- Hangs a vial rack on a roller track and marks its ten columns for two sensors.
- Datum: x from the rack's middle, y back from its rear face, z up from its underside (mm).
- Rack: M4 threads at z 51, x 0, ±66, ±132, behind a 1 mm shim.
- Large rollers: tops at z 77.5, y 17 to 23, pitch 77. The housing's wall below reaches z 76, y 8 to 16.5.
- Upright rollers: rear tangent y 25, z 70.5 to 74.5, pitch 77.
- Columns: x ±16.5 and every 33 outward. A light beam rises at y 14; an 8 mm inductive sensor looks from y 4.5 at z 38.
- End stops meet this part's rear portion at x ±122.
- Keep below z 81, in front of y 34; a track flange lies at z 56.
- Load: 77 N weight, 175 N forward pull at the upright rollers.
- Hung on by hand; 40 a year.

Rollers run on this part and hands touch it, so it is 2 mm 304 stainless, laser-cut, bent and passivated, with no coat to wear off. Straight from the laser its edges are sharp and can cut those hands, so all of them are broken by 0.2 mm before it is passivated. The model leaves this out at short edges, such as those of the slots, the screw holes and the lip's ends, which are broken alike.

The section is an upside-down U with 2 mm inside radii. The front plate screws to the rack, the top rolls at z 77.5, and the lip bears on the upright rollers. At the front bend, the bending is about 77 N × 16 mm + 175 N × 5.7 mm = 2.2 N m. Spread over 316 mm of length that is about 11 MPa. It is worst at the row of screws: 175 N × 21.5 mm − 77 N × 18 mm = 2.4 N m, or about 12 MPa over the 294 mm that the holes leave.

The lip's foot leans back 35° for 7 mm and leads it in behind the rollers. The lip is 244 mm long, so its ends meet the stops.

Laser cutting puts both column marks in the blank: slots of 3 × 5 mm in the top, clear of the roller path, and teeth 10 mm wide along the lower edge, wider than the sensor.

The model, in FreeCAD:

```python
"""Rack hook."""

import math
import FreeCAD as App
import Part
from FreeCAD import Vector

FRONT = Vector(0, -1, 0)
CLEAR = {2: 2.4, 2.5: 2.9, 3: 3.4, 4: 4.5, 5: 5.5, 6: 6.6}  # clearance holes, ISO 273
VIAL_PITCH, COLUMNS = 33, 10
RACK_BACK = -8  # the rack's rear face; this and BEAM_Y count back from the housing's front
HOOK_T, HOOK_REACH, HOOK_FOOT, HOOK_UNDER, HOOK_LIP = 2, 25, 31, 77.5, 68  # from the rack's lower back edge
SHIM_T = 1  # chosen from 0.2 to 1.8 until the rack hangs level; each step of 0.05 moves the front row by 0.2
HOOK_HALF, LIP_HALF = 158, 122  # the lip is shorter than the top, and its ends meet the track's stops
FLARE, FLARE_L = 35, 7  # the lip's foot leans back and leads it in behind the guide rollers
INDEX_SLOT = (3, 5)  # one in the hook's top for each column
INDEX_TOOTH = (10, 14)  # and one in its lower edge
HOOK_SCREWS = [(k * 2 * VIAL_PITCH, SHIM_T + HOOK_T, 51) for k in range(-2, 3)]
BEAM_Y = 6
EDGE_BREAK, SHORT_EDGE = 0.2, 10  # every cut edge is broken, but short ones are not drawn so


def bend(centre, r, start, end):
    """Three points of an arc in the YZ plane, its angles counted from +y toward +z."""
    angles = [math.radians(a) for a in (start, (start + end) / 2, end)]
    return [centre + Vector(0, r * math.cos(a), r * math.sin(a)) for a in angles]


def sheet(half, outline):
    """A section of corners and bends, joined by straight lines and extruded from -half to half in x."""
    edges = []
    for item, following in zip(outline, outline[1:] + outline[:1]):
        if len(item) == 3:
            edges.append(Part.Arc(*item).toShape())
        edges.append(Part.makeLine(item[-1], following[0]))
    section = Part.Face(Part.Wire(edges))
    section.translate(Vector(-half, 0, 0))
    return section.extrude(Vector(2 * half, 0, 0))


knee = HOOK_UNDER - HOOK_T
near = Vector(0, SHIM_T + 2 * HOOK_T, knee)
far = Vector(0, HOOK_REACH - HOOK_T, knee)
heel = Vector(0, HOOK_REACH + 2 * HOOK_T, HOOK_LIP)
flare = App.Rotation(Vector(1, 0, 0), FLARE)

top = sheet(HOOK_HALF, [
    [Vector(0, SHIM_T, HOOK_FOOT)],
    bend(near, 2 * HOOK_T, 180, 90),
    [Vector(0, far.y, HOOK_UNDER + HOOK_T)],
    [Vector(0, far.y, HOOK_UNDER)],
    bend(near, HOOK_T, 90, 180),
    [Vector(0, SHIM_T + HOOK_T, HOOK_FOOT)],
])
lip = sheet(LIP_HALF, [
    bend(far, 2 * HOOK_T, 90, 0),
    bend(heel, HOOK_T, 180, 180 + FLARE),
    [heel + flare.multVec(Vector(0, -HOOK_T, -FLARE_L))],
    [heel + flare.multVec(Vector(0, -2 * HOOK_T, -FLARE_L))],
    bend(heel, 2 * HOOK_T, 180 + FLARE, 180),
    bend(far, HOOK_T, 0, 90),
])
hook = top.fuse(lip).removeSplitter()

# gaps between the teeth
gap_w, gap_h = VIAL_PITCH - INDEX_TOOTH[0], 2 * INDEX_TOOTH[1]
gap = Part.makeBox(gap_w, HOOK_T, gap_h, Vector(-gap_w / 2, SHIM_T, HOOK_FOOT - gap_h / 2))
gap = gap.makeFillet(2, [e for e in gap.Edges if abs(e.Length - HOOK_T) < 1e-4])
hook = hook.cut([gap.translated(Vector((i - COLUMNS / 2) * VIAL_PITCH, 0, 0)) for i in range(COLUMNS + 1)])
tips = [e for e in hook.Edges if abs(e.CenterOfMass.z - HOOK_FOOT) < 1e-4 and abs(e.Length - HOOK_T) < 1e-4]
hook = hook.makeFillet(2, tips)

slot_x, slot_y = INDEX_SLOT
cutters = []
for i in range(COLUMNS):
    x = (i - (COLUMNS - 1) / 2) * VIAL_PITCH
    corner = Vector(x - slot_x / 2, BEAM_Y - RACK_BACK - slot_y / 2, HOOK_UNDER)
    cutters.append(Part.makeBox(slot_x, slot_y, HOOK_T, corner))
for point in HOOK_SCREWS:
    cutters.append(Part.makeCylinder(CLEAR[4] / 2, HOOK_T, Vector(*point), FRONT))
hook = hook.cut(cutters)

# the laser's cuts are the flat faces no wider than the sheet is thick
cuts = [f for f in hook.Faces if isinstance(f.Surface, Part.Plane) and 2 * f.Area / f.OuterWire.Length < HOOK_T]
sharp = [e for f in cuts for e in f.Edges if isinstance(e.Curve, Part.Line) and e.Length > SHORT_EDGE]
hook = hook.makeChamfer(EDGE_BREAK, sharp)

result = hook
Part.show(result)
```
